- Thumb pad of a toy's remote: it rocks to steer in eight directions and must not turn or come out.
- Datum: centre of a fixed ball of 1.5 mm radius, on which it rocks; up is plus, in mm.
- Four rubber keys at 10.5 radius, at 0, 90, 180 and 270°; their tops are 4.6 across and at +0.7. Each closes after 0.45 of travel.
- Shell above: a round opening of 30.7, whose top edge is at +6.1. Below the opening is a ball-shaped seat of 16.3 radius about the datum.
- Ribs in that seat, 1.2 wide, at 45° and 135°, from 15.4 radius outward.
- The pad is laid in from inside before the remote closes.
- A thumb works it with about 2 N and may press with 20 N.
- 150,000 a year.

Eight directions from four keys means that a push between two keys must close both. At 5° of tilt a key straight ahead goes down 10.5 × sin 5° = 0.9 mm, and two keys at 45° go down 0.65 mm each. Both are more than the 0.45 mm needed, so 5° is the tilt I design for.

The pad is 29.6 mm across at its foot and narrows upward. At the opening's top edge it has 0.6 mm of gap all round, of which 5° uses up 0.57 mm. It stands 2.5 mm proud there. On the side that dips, wall from +7.4 comes down to the edge, and moves out by 7.4 × sin 5° − 14.7 × (1 − cos 5°) = 0.59 mm, less 0.02 mm for its taper. So it only just clears at 5°. If a moulding's scatter makes it touch a little sooner, no direction is lost, as two keys at 45° have both closed by 3.5°.

A skirt shaped as part of a ball, 16.2 mm in radius, runs in the shell's seat. It lets the pad rock and holds it in. Two slots 2.6 mm wide take the ribs, so it can't turn.

Inside, a centre post has a shallow socket for the ball and takes the thumb's force. Four thinner posts press the keys. It is an ABS moulding with a 1.7 mm top, and all of this draws straight down.

CAD program (CadQuery, mm):

```python
"""Direction pad. Up is +Z; the datum, the centre of the fixed ball, is at Z = 22.1 (PAD_PIVOT)."""

from math import cos, radians, sin, tan
import cadquery as cq

TAPER = 0.8
CORNER, ROOT = 0.8, 0.5  # inside radii between walls, and at the roots of ribs and bosses


def polar(start, reach, angle):
    return start[0] + reach * cos(radians(angle)), start[1] + reach * sin(radians(angle))


PAD_D = 29.5
PAD_TOP = 30.7
PAD_PIVOT, PAD_SEAT, PAD_KEYS = 22.1, 16.3, 10.5  # the pad rocks on a ball and in a ball seat of this radius
KEY_Z = 22.8
DOMES = [polar((0, 0), PAD_KEYS, a) for a in range(0, 360, 90)]


def peg(at, d, length, way=(0, 0, 1), draft=TAPER):
    """A round boss or hole, d across at its start, that narrows by the draft."""
    cone = cq.Solid.makeCone(d / 2, d / 2 - length * tan(radians(draft)), length, cq.Vector(*at), cq.Vector(*way))
    return cq.Workplane(obj=cone)


def ball(radius):
    return cq.Workplane("XY", origin=(0, 0, PAD_PIVOT)).sphere(radius)


def rims(body, z, below):
    """The round edges at height z with a radius below this limit."""
    return body.edges("%CIRCLE").filter(lambda e: abs(e.Center().z - z) < 0.01 and e.radius() < below)


foot = KEY_Z
pad = peg((0, 0, foot), PAD_D + 0.15, PAD_TOP - foot).faces(">Z").edges().fillet(1)

# skirt and inside
skirt = ball(PAD_SEAT - 0.1).intersect(
    cq.Workplane("XY", origin=(0, 0, foot)).box(40, 40, 3.6, centered=(True, True, False))
)
pad = pad.union(skirt)
pad = rims(pad, foot + 3.6, PAD_D / 2 + 0.15).fillet(ROOT)

x0, x1 = PAD_D / 2 + 0.15, PAD_D
inset = 4 * tan(radians(0.6))
slot = (
    cq.Workplane("XY", origin=((x0 + x1) / 2, 0, foot))
    .rect(x1 - x0, 2.6)
    .workplane(offset=4)
    .rect(x1 - x0 - 2 * inset, 2.6 - 2 * inset)
    .loft(ruled=True)
)
for a in (45, 135):
    pad = pad.cut(slot.rotate((0, 0, 0), (0, 0, 1), a))

room = peg((0, 0, foot), PAD_D - 2.8, PAD_TOP - foot - 1.7).faces(">Z").edges().fillet(CORNER)
pad = pad.cut(room)

for spot, d in [(spot, 2.8) for spot in DOMES] + [((0, 0), 3.8)]:
    pad = pad.union(peg((*spot, PAD_TOP - 1), d, PAD_TOP - 1 - KEY_Z, (0, 0, -1)))
pad = rims(pad, PAD_TOP - 1.7, 2.5).fillet(ROOT)

result = pad.cut(ball(1.56))
```
